Base of a palm-sized indoor quadcopter, 100,000 a year. Millimetres, from the floor (z) and the body axis.

It stands the craft up, keeps walls off four 37 propellers turning at z 2.2 to 7.7, and takes 15 N from above on level ground.

Motors: 6x14, shaft down, 31 out on the diagonals, tops at z 22.4. A 3.7x1.3 plug passes up through each seat; two 0.6 leads run inward.
Cell: 17x24x7, centred, from z 14.2, with 0.5 pads below and behind.
Board: 30.2 across, underside at z 22.7. Its 9.6 wide rear tongue reaches 15.9 out, over an 8.3x1.4 switch worked from outside.
Cover: meets you at z 23.5 on a 33 body, 5 wide arms and 8.6 pods. Eight tabs go 0.7 lower at radius 15.3. Outside each motor, a 1.2 wide hook has its barb at z 18.7, 35.75 out.
Screws: two, 1.2x6, from below, 11.4 left and right.

Injection-moulded ABS takes knocks and lets tub, arms, motor sleeves and legs be one piece without joints. The mould parts at z 23.5 and along the legs' centre lines. The tub's walls are 1.1 mm with 0.8 degrees of draft, and only the gusset windows need side pins.

Each sleeve is 6.1 mm. Four ribs guide the can and grip it at 5.88 mm over its last 3.5 mm. A shoulder stops it, and the 5.2 mm hole there passes the plug. The arms are channels open upward, with a 1.2 mm comb for the leads.

Outside each motor a stem drops to three prongs, which pass the propeller at about 1.5 mm. With 15 N shared by twelve toes, a side prong sees 1.25 N x 15 mm / 0.77 mm³ = 24 MPa, against roughly 40 for ABS at yield.

Ribs locate the cell and bear the board, and two hollow posts take the screws.

The model, in FreeCAD:

```python
"""Lower frame."""

import FreeCAD as App
import Part
from FreeCAD import Vector
import math

shell_wall = 1
wall = 1.1  # the frame's, so that its drafted walls stay over the 0.9 that ABS fills
draft, bore_draft = 0.8, 0.6
seam_z = 23.5
body_r = 16.5
arm_angles = (45, 135, 225, 315)
tub_z = 12.6
tub_edge_r, floor_edge_r = 1.4, 0.4
floor_z = tub_z + wall
gate_d, gate_dimple = 1.5, 0.45  # where the sprue is taken off the tub's underside
room_r = body_r - wall
post_x, post_d, well_d = 11.4, 4.8, 2.9  # hollow screw posts beside the cell
screw_hole_d, cell_play = 1.5, 0.45
bay_l, cell_stop_w, cell_stop_h = 25.2, 8, 4.5  # a rib at each end of the cell's bay, which takes a pack of 17.5 x 24.5 and its pad
bearer_l, pier_w = 15.6, 1.3  # the board lies on the middle of the side ribs, and on a pier at each end of the front rib
arm_w, arm_z, arm_edge_r, arm_root = 5, 18.7, 1.7, 14.6
gusset_r, gusset_end = 4.2, 25.9
gusset_window, gusset_window_r = ((22.6, 20.7), (26, 17.6), (26, 20.7)), 0.4
channel_w, channel_end = 2.4, 27  # for the motor's leads
comb_x, comb_gap = 19, 1.2  # a slotted rib holds the pair of leads down in the channel
pip_d = 1.2
pip_h = 0.25
arm_pip_x = 20
motor_r = 31
pod_d, pod_z = 8.6, 12.6
pod_rib_angles, pod_rib_w, pod_rib_h = (45, 135, 225, 315), 1.2, 0.15
sleeve_d, sleeve_lead_in, shoulder_d = 6.1, 0.2, 5.2  # the motor's plug passes up through the shoulder that stops its can
grip_d, grip_l, grip_w, grip_flank = 5.88, 3.5, 0.03, 20  # four sharp ribs guide the 6 mm can, and crush on its last 3.5 mm
sill_z, sill_w = 21.8, 2  # the motor's leads leave the pod over this sill
catch_x, catch_z, slot_w = 35.4, 18.8, 1.4
hook_z = 17.6
stem_d, stem_x, stem_z, stem_bend_r, stem_arc = 4.4, 34.3, 19.4, 7.2, 58
stem_core_w, stem_core_x, stem_roof = 1.6, (36.6, 39.8), 1.3  # the stem is cored from below
knuckle_x, knuckle_z, knuckle_back, crotch_r = 41.5, 15.3, 2, 1
prong_w, prong_t, prong_edge_r = 2.1, 1.8, 0.85
prongs = ((0, 3, 6.6), (77, 6.3, 9), (-77, 6.3, 9))  # heading, level length, radius of the knee
knee_arc, shin_r = 68, 32
toe_d, toe_l, toe_z, toe_taper, heel_r = 2.2, 1.1, 0.9, 5, 0.6
can_d, can_l, can_z = 6, 14, 8.4
can_top = can_z + can_l
rotors = {"front left": (315, "CCW", "White", 52), "front right": (225, "CW", "White", -40),
          "rear left": (45, "CW", "Orange", -64), "rear right": (135, "CCW", "Orange", -56)}
cell_w = 17
cell_h = 7
pad_t = 0.5
film_t = 0.1
cell_z = floor_z + pad_t
cell_top = cell_z + cell_h
swell_room = 1.4  # over the film, for 0.2 of tolerance and a tenth of swelling; the board is smooth on this side
board_z = cell_top + film_t + swell_room
tongue_w = 9.6
tongue_play = 0.25
switch_h = 1.4
switch_pads_w = 8.3  # over the solder joints of its four tabs, which the tub's notch clears
X, Y, Z = Vector(1, 0, 0), Vector(0, 1, 0), Vector(0, 0, 1)


def lean(height, angle=draft):
    """How far a drafted face moves over that height."""
    return height * math.tan(math.radians(angle))


def around(shape, angles):
    """Copies of the shape, turned about the Z axis."""
    return [shape.rotated(Vector(), Z, a) for a in angles]


def drafted_box(x, y, length, width, z, height, angle=draft):
    """A box centred on x and y that goes up or down from z, and narrows by the angle on its way."""
    wires = []
    for level, inset in ((z, 0), (z + height, lean(abs(height), angle))):
        a, b = length / 2 - inset, width / 2 - inset
        wires.append(Part.makePolygon([Vector(x - a, y - b, level), Vector(x + a, y - b, level), Vector(x + a, y + b, level),
                                       Vector(x - a, y + b, level), Vector(x - a, y - b, level)]))
    return Part.makeLoft(wires, True, True)


def rounded(centres, r, z=0.0):
    """The outline at height z whose corners have the radius r about these centres, which go anticlockwise."""
    edges = []
    for i, c in enumerate(centres):
        before, after = c - centres[i - 1], centres[(i + 1) % len(centres)] - c
        first = math.atan2(before.y, before.x) - math.pi / 2
        sweep = (math.atan2(after.y, after.x) - math.pi / 2 - first) % (2 * math.pi)
        start, middle, end = (Vector(c.x + r * math.cos(a), c.y + r * math.sin(a), z) for a in (first, first + sweep / 2, first + sweep))
        edges += [Part.Arc(start, middle, end).toShape(), Part.LineSegment(end, end + after).toShape()]
    return Part.Wire(edges)


def revolved(points):
    """A solid of revolution about the Z axis, from the points (x, z) of its half section."""
    corners = [Vector(x, 0, z) for x, z in points]
    return Part.Face(Part.makePolygon(corners + corners[:1])).revolve(Vector(), Z, 360)


def arm():
    """An arm's U section, which curves down into a gusset at the pod."""
    end_x = motor_r - 2
    start, last = (gusset_end - gusset_r, arm_z), (gusset_end, arm_z - gusset_r)
    side = [Vector(x, -arm_w, z) for x, z in (last, (gusset_end, pod_z), (end_x, pod_z), (end_x, seam_z), (arm_root, seam_z), (arm_root, arm_z), start)]
    middle = Vector(start[0] + gusset_r * math.sqrt(0.5), -arm_w, last[1] + gusset_r * math.sqrt(0.5))
    curve = Part.Arc(side[-1], middle, side[0]).toShape()
    beam = Part.Face(Part.Wire(Part.makePolygon(side).Edges + [curve])).extrude(Vector(0, 2 * arm_w, 0))
    top = arm_w / 2 + lean(1)
    bottom = top - lean(seam_z)
    section = Part.makePolygon([Vector(0, -bottom, 1), Vector(0, bottom, 1), Vector(0, top, seam_z + 1), Vector(0, -top, seam_z + 1), Vector(0, -bottom, 1)])
    beam = beam.common(Part.Face(section).extrude(Vector(2 * motor_r, 0, 0)))
    belly = [e for e in beam.Edges if abs(e.CenterOfMass.y) > 1 and pod_z + 0.01 < e.CenterOfMass.z < seam_z - 1
             and arm_root + 1 < e.CenterOfMass.x < end_x - 0.3]
    return beam.makeFillet(arm_edge_r, belly)


def channel():
    """The leads' way, open from above: over the pod's sill, along the arm and through the comb."""
    floor = arm_z + wall
    way = drafted_box((arm_root + channel_end) / 2, 0, channel_end - arm_root, channel_w, seam_z, floor - seam_z)
    way = way.makeFillet(floor_edge_r, [e for e in way.Edges if e.CenterOfMass.z < floor + 0.01 and e.BoundBox.XLength > 1])
    comb_y = (comb_gap + 2 * lean(seam_z - floor) + wall) / 2
    for y in (-comb_y, comb_y):
        way = way.cut(drafted_box(comb_x, y, shell_wall, wall, seam_z, floor - seam_z - 0.1, -draft))
    sill_l = motor_r - channel_end - 1
    return way.fuse(drafted_box(channel_end - 1 + sill_l / 2, 0, sill_l, sill_w, seam_z, sill_z - seam_z))


def gusset_opening():
    """The three-cornered window across a gusset."""
    corners = [Vector(x, y, 0) for x, y in gusset_window]
    centres = []
    for i, corner in enumerate(corners):
        u, v = (corners[i - 1] - corner).normalize(), (corners[(i + 1) % 3] - corner).normalize()
        centres.append(corner + (u + v) * (gusset_window_r / math.sin(u.getAngle(v))))
    reach = arm_w / 2 + 0.2
    wires = [rounded(centres, gusset_window_r, reach), rounded(centres, gusset_window_r + lean(2 * reach, bore_draft), -reach)]
    return Part.makeLoft(wires, True, True).rotated(Vector(), X, 90)


def pod():
    """A pod's sleeve with its ribs, up to the seam."""
    r, height = pod_d / 2, seam_z - pod_z
    foot_r = r - lean(height)
    bar = drafted_box(0, 0, 2 * pod_d, pod_rib_w, seam_z, -height - 1)
    first, second = around(bar, pod_rib_angles[:2])
    ribs = first.fuse(second).common(Part.makeCone(foot_r + pod_rib_h / 2, r + pod_rib_h, height, Vector(0, 0, pod_z)))
    return ribs.fuse(Part.makeCone(foot_r, r, height, Vector(0, 0, pod_z)))


def crush_rib():
    """Its crest leads in, runs along the can, and steps in to grip it; it yields before the sleeve does. Its flanks have draft."""
    back, grip_z = sleeve_d / 2 + 0.3, can_top - grip_l
    rows = ((pod_z + 0.4, sleeve_d / 2 + 0.03), (pod_z + 1.5, can_d / 2), (grip_z - 0.5, can_d / 2), (grip_z, grip_d / 2), (can_top + 0.2, grip_d / 2))
    wires = []
    for z, crest in rows:
        width = grip_w + lean(z - rows[0][0], bore_draft)
        root_w = width + 2 * lean(back - crest, grip_flank)
        wires.append(Part.makePolygon([Vector(crest, -width / 2, z), Vector(back, -root_w / 2, z), Vector(back, root_w / 2, z),
                                       Vector(crest, width / 2, z), Vector(crest, -width / 2, z)]))
    return Part.makeLoft(wires, True, True)


def motor_room():
    """The sleeve's bore with its lead-in, its ribs and the shoulder at its top."""
    r, shoulder_r = sleeve_d / 2, shoulder_d / 2
    mouth = r + lean(can_top - pod_z, bore_draft)
    room = revolved([(0, pod_z), (mouth + sleeve_lead_in, pod_z), (mouth, pod_z + sleeve_lead_in), (r, can_top), (shoulder_r, can_top),
                     (shoulder_r - lean(seam_z - can_top), seam_z), (0, seam_z)])
    for rib in around(crush_rib(), pod_rib_angles):
        room = room.cut(rib)
    return room


def hook_slot():
    """The hook's own slot in the pod's outer wall, open from above."""
    floor = hook_z - 0.6
    return drafted_box(catch_x - lean(catch_z - floor) - 1, 0, 2, slot_w, floor, seam_z - floor, -draft)


def catch_room():
    """The room for the barb under the stem's roof, open from below."""
    return drafted_box(catch_x - 0.03 + 1, 0, 2, slot_w, catch_z, pod_z - catch_z, -bore_draft)


def stem_core():
    r = stem_core_w / 2
    centres = [Vector(stem_core_x[0] + r, 0, 0), Vector(stem_core_x[1] - r, 0, 0)]
    core = Part.makeLoft([rounded(centres, r, stem_z + 2), rounded(centres, r + lean(9), stem_z + 2 - 9)], True, True)
    return core.common(Part.makeCylinder(stem_bend_r + stem_d / 2 - stem_roof, stem_d, Vector(stem_x, -stem_d / 2, stem_z - stem_bend_r), Y))


def prong_line(level, knee_r, z):
    """A prong's centre line from the knuckle down to height z: the centres of knee and shin, the shin's arc, the end."""
    a = math.radians(knee_arc)
    knee = (level, knuckle_z - knee_r)
    shin = (level - (shin_r - knee_r) * math.sin(a), knee[1] - (shin_r - knee_r) * math.cos(a))
    end = math.acos((z - shin[1]) / shin_r)
    return knee, shin, math.degrees(end) - knee_arc, (shin[0] + shin_r * math.sin(end), z)


def prong(level, knee_r):
    """Knee, shin and toe of one prong, from where it leaves the knuckle."""
    knee, shin, shin_arc, _ = prong_line(level, knee_r, -0.15)
    heel_x = prong_line(level, knee_r, toe_z)[3][0]
    knee_centre, shin_centre = (Vector(x, 0, z) for x, z in (knee, shin))
    a, b = prong_w / 2 - prong_edge_r, prong_t / 2 - prong_edge_r
    section = Part.Face(rounded([Vector(-a, -b, 0), Vector(a, -b, 0), Vector(a, b, 0), Vector(-a, b, 0)], prong_edge_r))
    section = section.rotated(Vector(), Vector(1, 1, 1), 120).translated(Vector(level, 0, knuckle_z))
    upper = section.revolve(knee_centre, Y, knee_arc)
    lower = section.rotated(knee_centre, Y, knee_arc).revolve(shin_centre, Y, shin_arc)
    heel = min(lower.Faces, key=lambda f: f.CenterOfMass.z)
    lower = lower.makeFillet(heel_r, heel.Edges)

    ball, top = Vector(heel_x + toe_l, 0, toe_z), math.radians(90 + toe_taper)
    tip, middle, flank = (ball + Vector(math.cos(t), 0, math.sin(t)) * (toe_d / 2) for t in (0, top / 2, top))
    back = Vector(heel_x, 0, flank.z - lean(flank.x - heel_x, toe_taper))
    outline = [Part.Arc(tip, middle, flank).toShape()] + Part.makePolygon([flank, back, Vector(heel_x, 0, toe_z), tip]).Edges
    toe = Part.Face(Part.Wire(outline)).revolve(Vector(0, 0, toe_z), X, 360)
    return upper.fuse(lower).fuse(toe).cut(Part.makeBox(60, 10, 5, Vector(-10, -5, -5)))


def claw():
    """Stem, knuckle and three prongs."""
    spokes = [(heading, level) for heading, level, _ in prongs] + [(180, knuckle_back)]
    bars = [Part.makeBox(level, prong_w, prong_t, Vector(0, -prong_w / 2, -prong_t / 2)).rotated(Vector(), Z, heading) for heading, level in spokes]
    star = bars[0].multiFuse(bars[1:]).removeSplitter()
    crotches = [e for e in star.Edges if abs(e.CenterOfMass.z) < 0.1 and math.hypot(e.CenterOfMass.x, e.CenterOfMass.y) < knuckle_back]
    star = star.makeFillet(crotch_r, crotches)
    ends = [App.Rotation(Z, heading).multVec(Vector(level, 0, 0)) for heading, level in spokes]
    flanks = [e for e in star.Edges if abs(e.CenterOfMass.z) > 0.1
              and all(math.hypot(e.CenterOfMass.x - v.x, e.CenterOfMass.y - v.y) > 0.1 for v in ends)]
    shape = star.makeFillet(prong_edge_r, flanks).translated(Vector(knuckle_x, 0, knuckle_z))
    for heading, level, knee_r in prongs:
        shape = shape.fuse(prong(level, knee_r).rotated(Vector(), Z, heading).translated(Vector(knuckle_x, 0, 0)))

    root, bend = Vector(stem_x, 0, stem_z), Vector(stem_x, 0, stem_z - stem_bend_r)
    disc = Part.Face(Part.Wire([Part.makeCircle(stem_d / 2)])).rotated(Vector(), Y, 90).translated(root)
    cap = Part.makeSphere(stem_d / 2, Vector(), Z, 0, 90, 360).rotated(Vector(), Y, 90).translated(root)
    stem = disc.revolve(bend, Y, stem_arc).fuse(cap.rotated(bend, Y, stem_arc))
    return shape.fuse(stem)


def limb():
    """Arm, sleeve and claw."""
    at_motor = Vector(motor_r, 0, 0)
    shape = arm().fuse(pod().translated(at_motor)).fuse(claw())
    for hollow in (motor_room().translated(at_motor), stem_core(), catch_room(), hook_slot()):
        shape = shape.cut(hollow)
    return shape


def tub_room():
    """The inside of the tub round its ribs and posts, with the notch for the switch and the board's tongue at the rear."""
    depth = board_z - floor_z
    room = Part.makeCone(room_r - lean(seam_z - floor_z), room_r, seam_z - floor_z, Vector(0, 0, floor_z))
    room = room.makeFillet(floor_edge_r, [e for e in room.Edges if e.BoundBox.ZMax < floor_z + 0.01])

    rib_x = (cell_w + 2 * cell_play + wall) / 2
    stop_y = (bay_l + wall) / 2
    side_ribs = [drafted_box(x, 0, wall, 2 * body_r, board_z, -depth - 0.5, -draft) for x in (-rib_x, rib_x)]
    front_rib = drafted_box(0, -stop_y, cell_stop_w, wall, board_z, -depth - 0.5, -draft)
    bearer_y = (bearer_l + body_r) / 2
    for rib, x in zip(side_ribs, (-post_x, post_x)):
        for y in (-bearer_y, bearer_y):
            rib = rib.cut(drafted_box(x, y, post_x, body_r, arm_z + wall - 0.1, depth, -draft))
        room = room.cut(rib)
    front_rib = front_rib.cut(drafted_box(0, -bay_l / 2, cell_stop_w - 2 * pier_w, 4 * wall, floor_z + cell_stop_h, depth, -draft))
    room = room.cut(front_rib)

    for x in (-post_x, post_x):
        room = room.cut(Part.makeCone(post_d / 2 + lean(depth + 0.5), post_d / 2, depth + 0.5, Vector(x, 0, floor_z - 0.5)))
    room = room.cut(drafted_box(0, stop_y, cell_stop_w, wall, floor_z + cell_stop_h, -cell_stop_h - 0.5, -draft))
    for width, z in ((switch_pads_w + 2 * tongue_play, board_z - switch_h - 0.2), (tongue_w + 2 * tongue_play, board_z)):
        room = room.fuse(drafted_box(0, body_r, width, 5, z, seam_z - z, -draft))
    return room


def screw_well():
    """The well for a screw's head in a post, and the hole through the post's top."""
    seat = board_z - wall
    return revolved([(0, tub_z - 1), (well_d / 2 + lean(seat - tub_z + 1), tub_z - 1), (well_d / 2, seat), (screw_hole_d / 2 + 0.02, seat),
                     (screw_hole_d / 2, board_z), (0, board_z)])


def make_lower_frame():
    frame = Part.makeCone(body_r - lean(seam_z - tub_z), body_r, seam_z - tub_z, Vector(0, 0, tub_z))
    frame = frame.makeFillet(tub_edge_r, [e for e in frame.Edges if e.BoundBox.ZMax < tub_z + 0.01])
    for leg in around(limb(), arm_angles):
        frame = frame.fuse(leg)
    frame = frame.cut(tub_room())
    for hollow in around(channel(), arm_angles) + around(gusset_opening(), arm_angles):
        frame = frame.cut(hollow)
    well = screw_well()
    for x in (-post_x, post_x):
        frame = frame.cut(well.translated(Vector(x, 0, 0)))
    frame = frame.cut(Part.makeCone(gate_d / 2, 0, gate_dimple, Vector(0, 0, tub_z)))
    pip = Part.makeCone(pip_d / 2 - 0.1, pip_d / 2 + 0.1, 2 * pip_h, Vector(arm_pip_x, 0, arm_z - pip_h))
    for mark in around(pip, [angle for angle, hand, _, _ in rotors.values() if hand == "CW"]):
        frame = frame.fuse(mark)
    return frame.removeSplitter()


result = make_lower_frame()
Part.show(result)
```
